Please design the plate that closes the stern of a small survey boat's hull and carries its outboard thruster. We need 24 a year, for fresh and salt water.

Datum: top of the deck, on the hull's centreline.
- The inner faces of the aluminium hull plating are 112.6 mm either side at 1.5 mm down, where the deck's underside lies, and 54.3 mm either side at 161.7 mm down. The lines between are straight. The plating ends at your fore face.
- The thruster bracket is held by two M8 screws, 36 and 95 mm down.
- An M12 drain plug passes through at 150 mm down.
- A stiffening plate, 64 mm wide, lies against your fore face from 8 to 161 mm down. It and the bosses on it take the threads.

If the thruster strikes the bottom, the lower screw is pulled with up to 2.7 kN. The joint all round must be watertight.

The outline follows the inside of the plating: 225 mm wide at the top, 109 mm at the foot and 160 mm high. The plate stands just behind the plating's ends, so the edges form an open corner that takes a full weld bead.

Thickness comes from the screw pull. The stiffening plate passes it to about 46 mm of free plate on each side. If the sides carried all of it, 1,350 N x 46/2 mm over a 153 mm strip would give 132 MPa in 3.04 mm plate, under the sheet's 193 MPa yield. Welding softens the edge, so a hard strike may leave a slight set there. Half that thickness would see four times as much and fail.

5052-H32 welds well and stands salt water. The piece is flat, so laser cutting makes the outline and all the holes in one go: two of 9 mm for the M8 screws and one of 12.3 mm for the drain plug. The threads are in the stiffening plate and its bosses.

The model, in CadQuery:

```python
"""Transom."""

import cadquery as cq
from math import cos, radians, sqrt, tan

SKIN = 1.52
PLATE = 3.04
CLEAR = {3: 3.4, 4: 4.5, 5: 5.5, 6: 6.6, 8: 9, 12: 12.3, 16: 16.2, 20: 20.3, 22: 22.3, 48: 48.4}
FLARE, HALF_BEAM, DEPTH = 20, 180, 270
STEM_X, BOW_R = 17, 2100
AFT_START, STERN_R, TRANSOM_X = 1200, 3200, 1831
FOREFOOT_X, FOREFOOT_R = 666, 1500
RUN_X = 1563
RUN_ANGLE = 22
DRAIN_Z = -150
CLAMP_TOP = -18
BRACKET_ZS = (-18, -77)
BOW_END = STEM_X + sqrt(BOW_R**2 - (BOW_R - HALF_BEAM * cos(radians(FLARE))) ** 2)


def half_breadth(x, z=0):
    """Inside half breadth of a hull."""
    radius, run = (BOW_R, BOW_END - x) if x < BOW_END else (STERN_R, max(x - AFT_START, 0))
    return HALF_BEAM - (radius - sqrt(radius**2 - run**2)) / cos(radians(FLARE)) + z * tan(radians(FLARE))


def keel(x):
    """Height of the inside of a hull's bottom."""
    if x < FOREFOOT_X:
        return FOREFOOT_R - sqrt(FOREFOOT_R**2 - (FOREFOOT_X - x) ** 2) - DEPTH
    return max(x - RUN_X, 0) * tan(radians(RUN_ANGLE)) - DEPTH


def both_ways(half):
    """A symmetric outline from its half on the positive side."""
    return [*half, *[(-a, b) for a, b in reversed(half)]]


def hull_section(x, top=-SKIN):
    """The inside of the hull at a station, cut off flat where the sides meet."""
    low = max(keel(x), (1 - half_breadth(x)) / tan(radians(FLARE)))
    points = both_ways([(half_breadth(x, low), low), (half_breadth(x, top), top)])
    return cq.Workplane("XY").polyline(points).close()


result = (
    hull_section(TRANSOM_X)
    .pushPoints([(0, CLAMP_TOP + z) for z in BRACKET_ZS])
    .circle(CLEAR[8] / 2)
    .pushPoints([(0, DRAIN_Z)])
    .circle(CLEAR[12] / 2)
    .extrude(PLATE)
)
```
